The equipment box has eight corners where an upright post meets two horizontal rails. This part ties the three together from inside. Eight are needed.

Take the upper corner, and measure from the line where the post's two inner faces meet and from the upper rails' underside. The post's legs end 31 from that line, and the rails begin there. In both walls, M4 screws come from outside: one through the rail 44 from the line, 6 below the underside; two through the post, at 21, also 6 below, and at 13, 21 below. They reach 4.5 mm past the frame's inner faces. The lower corners have the same pattern upside down, with more room.

A 200 N push on the box's top edge may land on one corner. Nobody can hold a nut once the panels are on.

The screws arrive in two walls at right angles, with the farthest 44 mm out. A 60 x 60 x 4 extruded angle reaches past it with 16 mm to spare and lies flat on post and rails.

No nut can be held, so all six holes are tapped M4. The 4 mm wall uses nearly all of the 4.5 mm that the screws offer.

The piece is 30 long. Its first row is 5.5 from the edge, which leaves 0.5 mm under the upper rails. The third screw, 15 mm further along the post, keeps the post from turning on the bracket when the box is pushed sideways. The rail has a single screw here and could still turn about it; the panel, which the same screws hold to the frame, keeps the corner square. To take a panel off, these screws must come out, and the bracket then holds neither post nor rail in that wall. So the box must not be pushed or lifted by its frame while any panel is off.

The pattern is the same on both legs, so one part fits every corner, turned over where needed. It is sawn from 6063-T6 angle, then drilled and tapped in a jig.

The part in build123d (millimetres):

```python
"""Corner bracket, as for an upper corner turned upside down: the post's inner faces meet on the z axis, and z runs down from the edge 0.5 below the rails' underside."""

from math import dist
from build123d import *

ANGLE_T = 4
CORNER_SCREWS = [(48, 0), (25, 0), (17, 15)]  # from the frame's corner, and in from the row
CLEAT, CLEAT_T, CLEAT_L, CLEAT_ROW = 60, 4, 30, 5.5  # corner brackets


def outline(corners):
    """A lathe outline from corners (diameter, z) or (diameter, z, chamfer), as points (radius, z)."""
    plain, points = [(c[0] / 2, c[1]) for c in corners], []
    for k, (corner, here) in enumerate(zip(corners, plain)):
        if len(corner) == 2:
            points.append(here)
            continue
        for other in (plain[k - 1], plain[(k + 1) % len(plain)]):
            points.append(tuple(h + (o - h) * corner[2] / dist(here, other) for h, o in zip(here, other)))
    return points


def half_section(corners):
    return Plane.XZ * Face(Wire.make_polygon(outline(corners)))


class Drilled(BasePartObject):
    """A hole of a given length down from each location, with a counterbore (diameter, depth) if wanted."""

    def __init__(self, d, length, counterbore=None):
        wide, deep = counterbore or (d, 0)
        step = [(wide, -deep), (d, -deep)] if counterbore else []
        super().__init__(Solid.revolve(half_section([(0, 0), (wide, 0), *step, (d, -length), (0, -length)]), 360, Axis.Z), mode=Mode.SUBTRACT)


def facing(at, way):
    return Plane(origin=at, z_dir=way).location


def angle_section(leg, wall):
    return Face(Wire.make_polygon([(0, 0), (leg, 0), (leg, wall), (wall, wall), (wall, leg), (0, leg)]))


def on_both_legs(points):
    return [place for back, z in points for place in (facing((back, 0, z), (0, -1, 0)), facing((0, back, z), (-1, 0, 0)))]


with BuildPart() as bracket:
    extrude(angle_section(CLEAT, CLEAT_T), CLEAT_L)
    with Locations(on_both_legs([(back - ANGLE_T, CLEAT_ROW + inward) for back, inward in CORNER_SCREWS])):
        Drilled(4, CLEAT_T)

result = bracket.part
```
